A 100 W servo motor of 530 g drives a robot's forearm by a toothed belt, and needs a mount that also tensions the belt. The motor has a 40 mm square face with a 30 mm pilot and four M3 threads on a 46 mm circle. Its axis lies 27 mm above a flat pad that has two M4 threads, 21 and 32 mm ahead of the motor's face and 2.6 mm to one side of the axis. The motor must shift 3 mm sideways. On the other side a round housing begins 20 mm ahead of the face and 16 mm from the axis. At peak the belt pulls with about 60 N, square to the shaft. It works inside a closed link, and one goes into each of 1,500 robots a year.

Face and pad are square to each other, so one bend in 2 mm DC01 makes the whole mount: an upright 40 mm wide and 47 mm high, and a 38 mm foot that runs forward under the pulley. The belt pulls in the plane of the upright, where sheet is stiff.

The upright has a 30.2 mm hole for the pilot and four 3.4 mm holes. The foot has two slots, 4.5 mm wide with 3 mm of travel; the fitter slides the motor until the belt is tight, then clamps it. Two M4 screws at 3 kN hold 2 × 3,000 × 0.15 = 900 N, far above the belt's pull.

One front corner of the foot is cut away from 16 mm ahead and 12 mm to the side, which leaves nearly 4 mm to the round housing in mid-slot, and over 2 mm at the slots' end. Laser and press brake do it without a tool of its own, and zinc protects the edges.

CAD program (OpenSCAD, mm):

```openscad
/* Roll motor bracket. */

$fn = 96;
eps = 0.01;

SHEET = 2;
BEND_RADIUS = 2;
CLEAR_M3 = 3.4;
CLEAR_M4 = 4.5;

// AC servo motor 100 W
MOTOR_PILOT = 30;
MOTOR_CIRCLE = 46;

// The J4 HTD belt stage: pitch, teeth on the motor and on the reducer, length
BELT_PITCH = 3;
BELT_SMALL = 25;
BELT_LARGE = 32;
BELT_LENGTH = 201;
belt_free = BELT_LENGTH - BELT_PITCH * (BELT_SMALL + BELT_LARGE) / 2;
belt_step = BELT_PITCH * (BELT_LARGE - BELT_SMALL) / PI;
belt_centres = (belt_free + sqrt(pow(belt_free, 2) - 2 * pow(belt_step, 2))) / 4;

SLOT_TRAVEL = 3;
J4_MOTOR = [10, -sqrt(pow(belt_centres, 2) - pow(19, 2)), 19];
ELBOW_PAD = -8;
J4_BRACKET_SCREWS = [[31, -57], [42, -57]];

ROLL_FOOT = 38;
ROLL_HALF = 20;
ROLL_NOTCH = [16, 12];
ROLL_AXIS = J4_MOTOR[2] - ELBOW_PAD;
ROLL_SLOTS = [for (s = J4_BRACKET_SCREWS) [s[0] - J4_MOTOR[0], s[1] - J4_MOTOR[1]]];

module rounded_rectangle(size, r) {
    offset(r = r) offset(delta = -r) square(size);
}

// Sheet bent square: the heel at the origin, the foot along +x and the upright along +y
module angle_section(foot, height) {
    intersection() {
        difference() {
            rounded_rectangle([3 * foot, 3 * height], BEND_RADIUS + SHEET);
            translate([SHEET, SHEET])
                rounded_rectangle([3 * foot, 3 * height], BEND_RADIUS);
        }
        square([foot, height]);
    }
}

module slot(travel, d) {
    hull()
        for (y = [-travel / 2, travel / 2])
            translate([0, y]) circle(d = d);
}

// A hole through the upright, along +x
module upright_hole(d) {
    translate([-eps, 0, 0])
        rotate([0, 90, 0])
            cylinder(d = d, h = SHEET + 2 * eps);
}

difference() {
    rotate([90, 0, 0])
        linear_extrude(height = 2 * ROLL_HALF, center = true)
            angle_section(ROLL_FOOT, ROLL_AXIS + ROLL_HALF);

    // belt tension slots and notch in the foot
    translate([0, 0, -eps])
        linear_extrude(height = SHEET + 2 * eps) {
            for (s = ROLL_SLOTS)
                translate(s) slot(SLOT_TRAVEL, CLEAR_M4);
            translate(ROLL_NOTCH) square(30);
        }

    // motor pilot and screws in the upright
    translate([0, 0, ROLL_AXIS]) {
        upright_hole(MOTOR_PILOT + 0.2);
        for (a = [45 : 90 : 315])
            rotate([a, 0, 0])
                translate([0, MOTOR_CIRCLE / 2, 0])
                    upright_hole(CLEAR_M3);
    }
}
```
